A warehouse robot's black front cover needs a coloured band that frames its two lamps and lines the recess for cameras and charging contacts; 1,000 a year, indoors. With x forward from the robot's centre and z from the floor, the cover's face is flat at x = 279 mm and curves back at 267 mm radius about x = 28; side bands, 3 mm thick and from z = 211 to 248, meet this one at x = 120. The recess is 109.9 mm wide from z = 59.05 to 236.95 at the face, narrows inward by 1° a side and is 12 mm deep; its mouth and the edge of its floor are rounded at 1.5 mm, with windows in its floor within y = ±47, z = 76 to 233, that must stay open; the lenses, 3 mm thick, are 75 mm high and 27 wide, lean outward by 17° about y = ±146, z = 189, and keep a gate stub on top at y = ±164, while the cover has a 5 mm sprue scar at y = 0, z = 243.

The band carries no load, so it is a 3 mm ABS shell, moulded along x, painted, and taped to the cover without visible screws. At the sides it continues the neighbouring bands; in the middle it deepens to surround the lamps. Its drafted outline is 37 mm high at the joints, from z = 211 to 248, with a square top edge like that of the side bands; an outline 1 mm larger all round would step past them above and below, and a bevel along the top would break the line. Toward the face the draft lowers the top edge to z = 246, where a pocket over the cover's sprue scar at z = 243 would break through it by 0.4 mm. The cover's designer is therefore asked to move the scar down by 1 mm, to z = 242. The pocket is drawn there, and leaves just over 0.5 mm of wall above it.

The recess's liner is part of the same moulding, so no joint shows between it and the band. Below z = 136 the liner ends flush with the cover's face, and there a groove shows between the two, about 1.7 mm wide at the recess's rounded mouth. The liner's wall, 2.5 mm at the root and about 2.1 mm at the tip, enters with 0.25 mm of play a side and stops just short of the recess's floor. The bore is at least 104 × 172 mm, which leaves the windows open. It widens by 1° both ways from the band's back, where the mould's halves meet.

The lamp windows clear the lenses by 0.3 mm all round. Behind each upper edge, a pocket about 5 mm wide and 1 mm high hides the gate stub behind 1 mm of face. A 7 mm pocket, 0.6 mm deep, lets the band lie flat over the sprue scar once that has moved; left at z = 243, the scar would touch the pocket's upper edge, with no play.

CAD program (build123d, mm):

```python
"""Front band. Lime band of the front, with the liner of the camera and charge recess."""

import math
from build123d import *

ARC_X, ARC_R = 28, 270
HALF_W, HALF_L = 254, 282
SEAM, SEAM_GAP = 120, 0.3  # where the side bands end, and this band's gap to them
WALL = 3
DRAFT = 0.7
ROOT = WALL / 2  # radius of the mouldings' inside corners
LEDGE = 259
BAND_TOP, BAND_SIDE, BAND_LOW = 248, 211, 134
FRONT_CHEEK = (160, 183)
LAMP_Z, LAMP_H, LAMP_SLANT = 189, 76, 17
FRONT_LAMP = (146, 28)
LENS_GROW, LENS_PLAY = 1.2, 0.3  # a front lens is so much larger than its lamp's outline, and its window larger again
LENS_GATE_POCKET, LENS_GATE_LIP = (164, 8, 1), 1  # y, width and height of the pocket behind a window's upper edge that takes the gate's vestige
PORT_Y, PORT_Z, PORT_X, LINER, LINER_PLAY = 55, (59, 237), 267, 2.5, 0.3
BAND_GATE = (0, 242)  # y, z of the pocket over the cover's sprue scar, which is to move here from z = 243; 1 higher, the pocket would break through the top edge
GATE_RELIEF = 9
SIDES = (-1, 1)
CUT, KEEP = Mode.SUBTRACT, Mode.INTERSECT


def span(size, middle=0):
    return middle - size / 2, middle + size / 2


def mirrored(half):
    """The closed outline of which these points are one half."""
    return [*half, *((-u, v) for u, v in reversed(half) if u)]


def across(axis, at):
    """The sketch plane square to an axis; its coordinates are the other two, in the order x, y, z."""
    return {"x": Plane.YZ.offset(at), "y": Plane.XZ.offset(-at), "z": Plane.XY.offset(at)}[axis]


def shape(points, r=0):
    with BuildSketch(mode=Mode.PRIVATE) as sketch:
        with BuildLine():
            FilletPolyline(*points, radius=r, close=True) if r else Polyline(*points, close=True)
        make_face()
    return sketch.face()


def oblong(u, v, r=0):
    return shape([(u[0], v[0]), (u[1], v[0]), (u[1], v[1]), (u[0], v[1])], r)


def raised(axis, face, start, end, draft=0):
    """A face drawn out along an axis; with draft it narrows toward the end."""
    plane, way = across(axis, start), Vector(*(float(axis == a) for a in "xyz")) * (end - start)
    if not draft:
        return Solid.extrude(plane * face, way)
    rim = face.outer_wire().offset_2d(-abs(end - start) * math.tan(math.radians(draft)), kind=Kind.INTERSECTION)
    return Solid.make_loft([plane * face.outer_wire(), across(axis, end) * rim], ruled=True)


def slab(axis, face, start, end, mode=Mode.ADD, draft=0):
    add(raised(axis, face, start, end, draft), mode=mode)


def block(x, y, z, mode=Mode.ADD, r=0):
    slab("z", oblong(x, y, r), *z, mode)


def rods(axis, d, places, start, end, mode=Mode.ADD):
    add([raised(axis, Face(Wire.make_circle(d / 2, Plane((*p, 0)))), start, end) for p in places], mode=mode)


def holes(axis, d, places, start, end):
    rods(axis, d, places, start, end, CUT)


def end_face(body, axis, end):
    """A body's first (0) or last (-1) face along an axis."""
    return body.faces().sort_by(axis)[end]


def plan(inset):
    with BuildSketch(mode=Mode.PRIVATE) as sketch:
        SlotCenterToCenter(2 * ARC_X, 2 * (ARC_R - inset))
        Rectangle(2 * (HALF_L - inset), 2 * (HALF_W - inset), mode=KEEP)
    return sketch.face()


def section_outline(section, size):
    return [(0, section[0][0]), *((size - inset, z) for z, inset in section), (0, section[-1][0])]


def end_bodies(section):
    """A section swept round an end's arc, and along its flat."""
    arc = Solid.revolve(Plane.XZ.move(Pos(ARC_X, 0, 0)) * shape(section_outline(section, ARC_R)), 360, Axis((ARC_X, 0, 0), (0, 0, 1)))
    return arc, raised("y", shape(section_outline(section, HALF_L)), -ARC_R, ARC_R)


def hull(section):
    """The solid within the plan, with the given section all round."""
    arc, flat = end_bodies(section)
    with BuildPart(mode=Mode.PRIVATE) as body:
        add(arc)
        add(flat, mode=KEEP)
        slab("x", shape(mirrored(section_outline(section, HALF_W)[1:-1])), 0, ARC_R + ARC_X, KEEP)
        mirror(about=Plane.YZ)
    return body.part


def lamp_outline(lamp, side, grow=0):
    y, width = lamp
    up, half = LAMP_H / 2 + grow, width / 2 + grow
    lean = up * math.tan(math.radians(LAMP_SLANT))
    return shape([(side * (y + u), LAMP_Z + v) for u, v in ((-half - lean, -up), (half - lean, -up), (half + lean, up), (lean - half, up))], 4 + grow / 2)


def port_outline(grow):
    return oblong(span(2 * (PORT_Y + grow)), (PORT_Z[0] - grow, PORT_Z[1] + grow), max(4 + grow, 2))


def recess_edges(body, x):
    """The edges in which the liner meets the band's flat back at x."""
    face = body.faces().filter_by(Axis.X).filter_by_position(Axis.X, x - 0.1, x + 0.1).sort_by(SortBy.AREA)[-1]
    return [edge for wire in face.inner_wires() for edge in wire.edges()]


def band_outline(cheek, grow=0):
    return mirrored([(cheek[0] + grow, BAND_LOW - grow), (cheek[1] + grow, BAND_SIDE - grow), (ARC_R, BAND_SIDE - grow), (ARC_R, BAND_TOP + grow)])


def front_band_outside():
    with BuildPart() as body:
        add(hull([(BAND_LOW - 5, 0), (BAND_TOP + 2, 0)]))
        slab("x", shape(band_outline(FRONT_CHEEK), 5), SEAM + SEAM_GAP, HALF_L + 1, KEEP, DRAFT)  # as high as the side bands where it meets them
    return body.part


def liner_bore(end):
    """The liner's bore, which widens both ways from the band's back."""
    return raised("x", port_outline(-LINER - LINER_PLAY), HALF_L - WALL, end, -1)


back, (y, wide, high) = HALF_L - WALL, LENS_GATE_POCKET
window_top = LAMP_Z + LAMP_H / 2 + LENS_GROW + LENS_PLAY
with BuildPart(mode=Mode.PRIVATE) as liner:
    block((back, HALF_L), span(2 * (PORT_Y + WALL)), (PORT_Z[0] - WALL, PORT_Z[1] + WALL))
    slab("x", port_outline(-LINER_PLAY), back, PORT_X + LINER_PLAY, draft=1)
    fillet(recess_edges(liner.part, back), ROOT)
    fillet(end_face(liner.part, Axis.X, 0).edges(), ROOT - LINER_PLAY)
with BuildPart() as band:
    add(front_band_outside())
    slab("z", plan(WALL), 0, LEDGE, CUT)
    add(liner.part & front_band_outside())
    add(liner.part & raised("x", port_outline(-LINER_PLAY), back, PORT_X, 1))
    add([liner_bore(end) for end in (PORT_X, HALF_L + 1)], mode=CUT)
    holes("x", GATE_RELIEF - 2, [BAND_GATE], back, back + 0.6)
    for side in SIDES:
        slab("x", lamp_outline(FRONT_LAMP, side, LENS_GROW + LENS_PLAY), SEAM, HALF_L, CUT, DRAFT)
        pocket = raised("x", oblong(span(wide, side * y), (window_top - wide, window_top + high)), SEAM, HALF_L, DRAFT)
        add(pocket & raised("z", plan(LENS_GATE_LIP), 0, LEDGE), mode=CUT)

result = band.part
```
